- Carries a monitor's head on its tilt hinge, from -5 (forward) to +20 degrees. Datum: the tilt axis with the head upright; x right, y up, z rearward, in mm.
- Shaft along x: 8 across on the right, where bronze washers grip this part at x = 22 and 25 with 710 N. On the left, a 12 mm head runs from x = -21 to -26.
- Fixed yoke between the sides, from x = -21 to 21. Its stop face: z = 14, behind both sides.
- Spring round the shaft, 23.2 across; its 3.2 leg points forward at (11.9, 10) and pushes on this part.
- Head pivot along z: a 26 mm washer bears at z = -30. Its stud has an 8 mm square, 3 long, and mustn't turn.
- Pivot stop: M4 x 5 screw from the front at (0, -19).
- Cover: rests at y = 23, M4 x 6 screw from above at z = -17, between ribs 16.3 apart.
- Worst moment about x: 6.3 N m.
- 100,000 a year.

Two ears and a flat front make this a U of sheet. The washers' spacing sets 3 mm. The web is 32 mm high and the spring's 3.7 mm hole leaves 28.3. If one side takes all 6.3 N m in twist, the shear is 3 x 6300 / (28.3 x 9) = 74 N/mm2, which S355 carries easily.

The right ear has an 8.3 mm hole and is gripped by the washers. The left has 12.3 mm and rides on the shaft's head, so errors in the bend don't pinch the hinge.

The ears run on past the shaft, and their rounded corners strike the stop face. The upper corner is shorter and meets it at +20 degrees, the lower at -5, so no extra stop is needed.

An 8.3 mm square hole keys the stud. A 16 mm tongue runs down to the pivot stop and up to a bent tab for the cover. Both M4 holes have drawn collars for 4.2 mm of thread.

It is made in a progressive die, tumbled and zinc plated.

The model, in OpenSCAD:

```openscad
// Tilt bracket. z = 0 is the front of its web, so the tilt axis lies at z = 30.

$fn = 96;
eps = 0.01;

TAP_COLLAR = 1.2;
TILT = 10;
TILT_MIN = -5;
TILT_MAX = 20;
YOKE_W = 42;
YOKE_BASE_Z = 14;
BRACKET_T = 3;
BRACKET_REACH = 27;
EAR_H = 32;
TONGUE_W = 16;
HOOD_Y = 23;
HOOD_SCREW_Z = 13;
WASHER_T = 1;
SHAFT_HOLE = 8.3;
JOURNAL_HOLE = 12.3;
COIL_D = 20;
COIL_TURNS = 7;
COIL_PITCH = 3.4;
PIVOT_STOP_R = 19;
EAR_X = YOKE_W / 2 + WASHER_T + BRACKET_T;
WEB_Z = -BRACKET_REACH - BRACKET_T;
SPRING_TURNS = COIL_TURNS - TILT / 360;
LEG_X = SPRING_TURNS * COIL_PITCH / 2;

NOSE_R = 2;
NOSE_CENTRES = [
    for (n = [[EAR_H / 2 - NOSE_R, TILT_MAX], [NOSE_R - EAR_H / 2, TILT_MIN]])
        [n[0], (YOKE_BASE_Z - NOSE_R - n[0] * sin(n[1])) / cos(n[1]) - WEB_Z]
];
WEB_LEG_HOLE = [LEG_X, COIL_D / 2 - 0.25];
WEB_LEG_D = 3.7;
TONGUE_LOW = -PIVOT_STOP_R - 8;
HOOD_TAB = 20;
EAR_HOLES = [[1, SHAFT_HOLE], [-1, JOURNAL_HOLE]];  // one ear is clamped; the other rides on the shaft's head, 1 clear of the yoke

t = BRACKET_T;

// Drawn out of the sheet, it makes a tapped hole one diameter long.
module tap_collar(d, t) {
    translate([0, 0, t - eps])
        cylinder(d = d + t, h = TAP_COLLAR + eps);
}

// Stands its children on the outer faces of the tongue and the tab, z into the sheet.
module at_taps() {
    translate([0, -PIVOT_STOP_R, 0])
        children();
    translate([0, HOOD_Y, HOOD_SCREW_Z])
        rotate([90, 0, 0])
            children();
}

// Lays a profile drawn in y and z across the part, centred on x = 0.
module across(w) {
    rotate([90, 0, 90])
        linear_extrude(w, center = true)
            children();
}

module bend_core() {
    translate([-(EAR_X - 2 * t), 2 * t])
        square([2 * (EAR_X - 2 * t), 50]);
}

// web and ears: a U of sheet, bent to an inside radius of t
module web_and_ears() {
    intersection() {
        rotate([90, 0, 0])
            linear_extrude(EAR_H + 2, center = true)
                difference() {
                    offset(r = 2 * t) bend_core();
                    offset(r = t) bend_core();
                }
        across(2 * EAR_X + 2)
            hull() {
                translate([-EAR_H / 2, -1])
                    square([EAR_H, 2]);
                for (c = NOSE_CENTRES)
                    translate(c)
                        circle(NOSE_R);
            }
    }
}

function bend_point(r, a) = [HOOD_Y - 2 * t + r * cos(a), 2 * t + r * sin(a)];

// tongue, bent up into the hood's tab
module tongue() {
    step = 360 / $fn;
    across(TONGUE_W)
        polygon([
            [TONGUE_LOW, 0],
            for (a = [-90 : step : 0]) bend_point(2 * t, a),
            [HOOD_Y, HOOD_TAB],
            [HOOD_Y - t, HOOD_TAB],
            for (a = [0 : -step : -90]) bend_point(t, a),
            [TONGUE_LOW, t]
        ]);
}

difference() {
    union() {
        web_and_ears();
        tongue();
        at_taps() tap_collar(4, t);
    }

    // holes in the web
    translate([0, 0, -eps])
        linear_extrude(t + 2 * eps) {
            square(SHAFT_HOLE, center = true);
            translate(WEB_LEG_HOLE)
                circle(d = WEB_LEG_D);
        }

    for (hole = EAR_HOLES)
        translate([hole[0] * (EAR_X - t / 2), 0, -WEB_Z])
            rotate([0, 90, 0])
                cylinder(d = hole[1], h = t + 2 * eps, center = true);

    // tapped holes in the tongue and the tab
    at_taps()
        translate([0, 0, -eps])
            cylinder(r = 2, h = t + TAP_COLLAR + 2 * eps);
}
```
